Beside the windscreen's foot a patrol robot shows a white light, 120 a year for the left side, which must spread the glow of six LEDs on a 96 × 14 mm board of 1.4 W into one even band, in rain. From the floor midway between the wheels: the board's face stands 326 mm ahead, centred 96 to the left and 248 up; the nose's flange below is 234 high at its front edge, rises 4° rearward, and from 141 out climbs at 36°; the windscreen's edge above runs through (66, 245), (134, 249), (157, 269) and (179, 269), and the board may reach up behind it. The nose's skin, which the light must not pass, is a bow of radius 1100, 364 ahead at the centre, whose corners fall back to 334 at 184 out, both at 234 up; it leans back with height, to 360 and 328 at 269 up.

The space is a wedge between curved and sloping neighbours, different at every section. At 120 a year printing makes that shape without a tool. I print it solid in opal PETG, which scatters the light and leaves no voids inside for water to fill.

Its outline follows the flange below and the windscreen's edge above, with a glue line of 0.1 on the flange. The front lies 2 mm behind the nose's skin, so the panel's edge takes the knocks.

The board is taller than the visible band near the centre. A seat block, 18 high and 7 deep, therefore rises behind the windscreen to carry it. A pocket 10 high and 4 deep gives the LEDs room, with rims above and below for the board. The light enters high and has to scatter down and outward through the opal body; how even it looks must be tested. The inner tip is cut blunt, because a feather edge would break. I cut the tip first and add the seat block after. A cut through both would stop the block 56 out, but the pocket starts at 52 and the board at 48: the pocket would be open there, 8 mm of the board would hang free, and bare light would escape behind the windscreen. So the block runs its full 100 from 46 to 146 out, and closes the pocket with a 6 mm wall.

The part in build123d (millimetres):

```python
"""Front light left."""

import math
from functools import cache
from build123d import *

BOND = 0.1  # glue line
DRAFT = 4
SIDE_SEAM_Y = 184  # side shells meet nose and tail
CREASE_Z = 229
NOSE = ((59, 330, 311), (103, 358, 332), (168, 370, 337), (214, 367, 338), (350, 350, 314))  # z, x at the centre, x at the side seam
NOSE_PLAN = (1100, 50, 0.45)  # radius of the bow and of its corners; run of the corner facet along x for each unit of y
NOSE_LEDGE = ((141, 234), (250, 313))
LEDGE_ROUND = 30
LAMP = ((50, 234), (66, 245), (134, 249), (157, 269), (179, 269))  # upper edge of a front light
LAMP_BACK_X, LIGHT_AT = 326, (96, 248)  # its board
SCREEN = ((225, 360, 340), (425, 334, 290))  # z, x at the centre, x where its corner facet passes the side seam
LIGHT_BOARD = (96, 14)


def both_sides(half):
    """A symmetric outline or pattern from its half, given from the bottom up."""
    return [*half, *[(-y, z) for y, z in half[::-1] if y]]


def level(z):
    return Plane.XY.offset(z)


def facet(a, b, c, inset=0.0):
    """The plane through three points of the skin, looking outward, moved in by inset."""
    a, b, c = Vector(a), Vector(b), Vector(c)
    normal = (b - a).cross(c - a).normalized()
    normal *= math.copysign(1, normal.dot(a - Vector(0, 0, CREASE_Z)))
    return Plane(a - normal * inset, z_dir=normal)


def end_plan(centre_x, seam_x, plan, back_x, inset):
    """Nose, tail or windscreen in plan: a bow between two corner facets."""
    bow, rounding, sweep = plan
    way = math.copysign(1, centre_x)
    seam_x -= way * inset * math.hypot(1, sweep)
    back_y, tip_y = SIDE_SEAM_Y + way * (seam_x - back_x) / sweep, 20
    tip_x = seam_x + way * (SIDE_SEAM_Y - tip_y) * sweep
    with BuildSketch(mode=Mode.PRIVATE) as outline:
        Polygon((back_x, -back_y), (tip_x, -tip_y), (tip_x, tip_y), (back_x, back_y), align=None)
        with Locations(Location((centre_x - way * bow, 0), 90)):
            Circle(bow - inset, mode=Mode.INTERSECT)
        fillet([v for v in outline.vertices() if abs(v.X - back_x) > 0.1], rounding - inset)
    return outline.sketch


@cache
def end_body(rows, plan, inset):
    back_x = min((row[2] for row in rows), key=abs) - math.copysign(14 if rows[0][1] > 0 else 20, rows[0][1])
    with BuildPart() as end:
        for z, centre_x, seam_x in rows:
            with BuildSketch(level(z + 0.3 * inset * (z <= NOSE[1][0]))):  # the chin slopes, so its inside lies higher
                add(end_plan(centre_x, seam_x, plan, back_x, inset))
        loft(ruled=True)
    return end.part


def ledge_z(x):
    """The top of the nose's upper flange."""
    return NOSE_LEDGE[0][1] + (NOSE[3][1] - 3 - x) * math.tan(math.radians(DRAFT))


@cache
def above_ledge(drop):
    """All that lies above the nose's upper flange, lowered by drop."""
    start_x = NOSE[3][1] + 9
    with BuildPart() as above:
        with BuildSketch(Plane.YZ.offset(start_x)) as ledge:
            Polygon(*both_sides([*NOSE_LEDGE, (NOSE_LEDGE[1][0], SCREEN[1][0])]), align=None)
            offset(amount=drop + NOSE_LEDGE[0][1] - ledge_z(start_x), kind=Kind.INTERSECTION)
            fillet(ledge.vertices().group_by(Axis.Y)[0], LEDGE_ROUND + drop)
        extrude(amount=130, dir=(-1, 0, math.tan(math.radians(DRAFT))))
    return above.part


def lamp_outline():
    with BuildSketch(mode=Mode.PRIVATE) as lamp:
        Polygon((LAMP[0][0] - 6, LAMP[0][1] - 4), *LAMP[1:], (LAMP[-1][0], LAMP[0][1] - 4), align=None)
        fillet([lamp.vertices().sort_by_distance(LAMP[k])[0] for k in (1, 3)], 6.5)
    return lamp.sketch


with BuildPart() as light:
    extrude(Plane.YZ.offset(LAMP_BACK_X) * lamp_outline(), amount=40, dir=(1, 0, 0))
    add(end_body(NOSE, NOSE_PLAN, 2), mode=Mode.INTERSECT)
    split(bisect_by=facet((LAMP_BACK_X, LAMP[0][0] + 6, 0), (LAMP_BACK_X, LAMP[0][0] + 6, 1), (NOSE[3][1], LAMP[0][0] + 2, 0)))  # a blunt tip, cut before the seat is added, which keeps its full length
    with Locations((LAMP_BACK_X, LIGHT_AT[0], ledge_z(LAMP_BACK_X) + 1)):  # the seat of its board, behind the windscreen
        Box(7, LIGHT_BOARD[0] + 4, LIGHT_BOARD[1] + 4, align=(Align.MIN, Align.CENTER, Align.MIN))
    add(above_ledge(-BOND), mode=Mode.INTERSECT)
    with Locations((LAMP_BACK_X, *LIGHT_AT)):
        Box(4, LIGHT_BOARD[0] - 8, LIGHT_BOARD[1] - 4, align=(Align.MIN, Align.CENTER, Align.CENTER), mode=Mode.SUBTRACT)

result = light.part
```
